Identification for a small module that slides into a close-fitting metal cage.
- It goes in a recess in the nickel-plated top of the casting: 11.0 wide, 20.6 long, 0.15 deep, with 0.4 corner radii.
- Nothing may stand above the recess, as the cage's roof passes close over it at every swap.
- It is placed quickly by hand or machine, and its edges must not lift.
- The case runs at 0 to 70 °C.
- 200,000 a year.

A printed polyester (PET) label with adhesive stands the temperature and sticks well to plated metal. At 0.1 thick it lies 0.05 below the top of the casting, so the cage can't scrape it.

I make it 10.2 x 19.8. That leaves 0.4 all round, enough to place it without an edge climbing the side of the recess. The corners have a radius of 0.9, since square ones are the first to lift, and this also keeps them clear of the recess's own 0.4 corners. It is cut on a steel-rule die, which suits a plain outline with round corners.

The part in CadQuery (millimetres):

```python
"""Top label."""

import cadquery as cq

LABEL_T = 0.1
LABEL_R = 0.9
TOP_LABEL_L = 19.8
TOP_LABEL_W = 10.2

result = (
    cq.Workplane("XY")
    .rect(TOP_LABEL_W, TOP_LABEL_L)
    .extrude(LABEL_T)
    .edges("|Z")
    .fillet(LABEL_R)
)
```
